On each side of a standing wheelchair a link holds the seat's nose and swings it down as the user is raised, turning through about 135°. It joins two 16 mm pins whose centres are 233.8 mm apart, one running in a frame lug on its outboard side and one in the seat rail on its inboard side; the faces of lug and rail are 20 mm apart, and the loads act 18 mm to either side of the middle of that gap. The pull is 3.4 kN with a 150 kg user in mid-seat and 6.2 kN with the user on the front edge, and 600 links are made a year.

The pull is modest, but it arrives off-centre: 6.2 kN × 18 mm = 112 N m of sideways bending at each pin. That sets the thickness. In the 20 mm gap I use 16 mm and leave 2 mm of clearance on each side.

The link is 32 mm wide with round ends. Beside a 16 mm pin hole the section is 16 × 16 mm. Bending gives about 163 MPa and the pull 24, so some 190 MPa in all, against 240 at yield for 6061-T6.

The bending falls away toward mid-length, so three 56 × 12 mm slots between the pins can take out weight.

A laser-cut blank is milled to size and chamfered. Both holes are bored in one set-up, which keeps the pins parallel and their distance right, and the pins are pressed in.

The part in FreeCAD (millimetres):

```python
"""Seat link."""

import math
import FreeCAD as App
import Part
from FreeCAD import Vector

EDGE = 1
LINK_PIN_D = 16


def along(origin, angle, s, w=0):
    """The point s along and w to the left of a line through origin."""
    a = math.radians(angle)
    return (origin[0] + s * math.cos(a) - w * math.sin(a), origin[1] + s * math.sin(a) + w * math.cos(a))


ORIGIN = (0, 0)
BEAM_HEAD = (-462, 453)
BEAM_ANGLE = -36
BEAM_W = 55
HINGE = (-190, 472)
SEAT_TILT = 2.5
RAIL_LUG = (-415, -56)
LUG_S = 51
LUG_H = 45
LINK_ROOT = along(BEAM_HEAD, BEAM_ANGLE, LUG_S, BEAM_W / 2 + LUG_H)
LINK_TIP = along(HINGE, -SEAT_TILT, *RAIL_LUG)
LINK_LEN = math.dist(LINK_ROOT, LINK_TIP)
LINK_T = 16
LINK_W = 32
SLOT_W = 12


def slot(start, end, width):
    start, end = Vector(*start, 0), Vector(*end, 0)
    r = width / 2
    u = (end - start).normalize()
    side = Vector(-u.y, u.x, 0) * r
    a = start + u * r
    b = end - u * r
    return Part.Face(Part.Wire([
        Part.LineSegment(a - side, b - side).toShape(),
        Part.Arc(b - side, end, b + side).toShape(),
        Part.LineSegment(b + side, a + side).toShape(),
        Part.Arc(a + side, start, a - side).toShape(),
    ]))


def plate(outline, thickness, edge=EDGE):
    """An outline extruded to both sides of XY, with chamfered rims."""
    part = outline.translated(Vector(0, 0, -thickness / 2)).extrude(Vector(0, 0, thickness))
    if edge:
        rims = [e for e in part.Edges if abs(abs(e.CenterOfMass.z) - thickness / 2) < 1e-4]
        part = part.makeChamfer(edge, rims)
    return part


def bore(d, depth, point, z):
    return Part.makeCylinder(d / 2, depth, Vector(*point, z - depth))


outline = slot((-LINK_W / 2, 0), (LINK_LEN + LINK_W / 2, 0), LINK_W)
for dx in (-68, 0, 68):
    x = LINK_LEN / 2 + dx
    outline = outline.cut(slot((x - 56 / 2, 0), (x + 56 / 2, 0), SLOT_W)).Faces[0]

part = plate(outline, LINK_T)
for point in (ORIGIN, (LINK_LEN, 0)):
    part = part.cut(bore(LINK_PIN_D, LINK_T, point, LINK_T / 2))

result = part
Part.show(result)
```
